- Keeps the outer ring of a ball bearing in its aluminium housing. The bearing supports one side of a robot's wrist.
- Datum: the free face of that outer ring, looking outward.
- The bearing is 60 × 78 × 10. Its outer ring's face runs from 72.6 to 78 mm across; the seal inside that may not be touched.
- The housing's land lies 0.1 mm behind the datum and runs from 78 mm to a 101 mm recess wall, with metal for 9 mm of thread.
- A 60 mm journal turns in the middle and slides along in the inner ring, dragging at the bearing with less than 100 N.
- The ring is pressed in with 0.02 mm, and the joint runs warm, in a dry belt room. 300 a year.

The press fit can't be trusted alone. Aluminium grows about 11.5 µm per metre and kelvin more than steel, so over 78 mm the 0.02 mm of grip is gone after some 22 K of warming. Then the sliding journal could draw the outer ring out of its seat.

A flat ring screwed over it is enough. The 73 mm bore covers the outer ring's face almost fully and stays off the seal. The outside is 100 mm, to drop into the recess. Six M4 screws on a 90 mm circle sit in the middle of the housing's land. Where the bearing stands proud of the land, the plate touches it first and bends slightly as the screws go home, so it presses.

With the land only 0.1 mm behind the datum, that doesn't hold for every bearing. One of normal class may be up to 0.15 mm narrower than its 10 mm; its ring then lies 0.05 mm below the land, and the plate keeps it in but doesn't press it. So the housing's designer is asked to turn the land 0.1 mm deeper, to 0.2 mm behind the face of a full 10 mm ring. That is 9.8 mm from the shoulder behind the ring, with a tolerance of +0/−0.05 mm. Every ring then stands 0.05 to 0.25 mm proud, and the same flat plate presses it.

Steel of 2 mm does this with little height. The laser cuts outline, bore and holes at once, and zinc keeps off rust.

CAD program (FreeCAD, mm):

```python
"""Bearing retainer."""

import math
import FreeCAD as App
import Part
from FreeCAD import Vector

CLEAR = {3: 3.4, 4: 4.5, 5: 5.5, 6: 6.6, 8: 9, 10: 11, 12: 13.5}
RETAINER = (100, 73, 2)  # outside diameter, bore, thickness
RETAINER_BOLTS = (6, 90, 4, 30)  # count, pcd, m, start


def polar(radius, angle):
    return Vector(radius * math.cos(math.radians(angle)), radius * math.sin(math.radians(angle)), 0)


def bolted_ring(size, bolts):
    outside, bore, thick = size
    count, pcd, m, start = bolts
    plate = Part.makeCylinder(outside / 2, thick)
    openings = [Part.makeCylinder(bore / 2, thick)]
    for k in range(count):
        spot = polar(pcd / 2, start + 360 * k / count)
        openings.append(Part.makeCylinder(CLEAR[m] / 2, thick, spot))
    return plate.cut(openings)


result = bolted_ring(RETAINER, RETAINER_BOLTS)
Part.show(result)
```
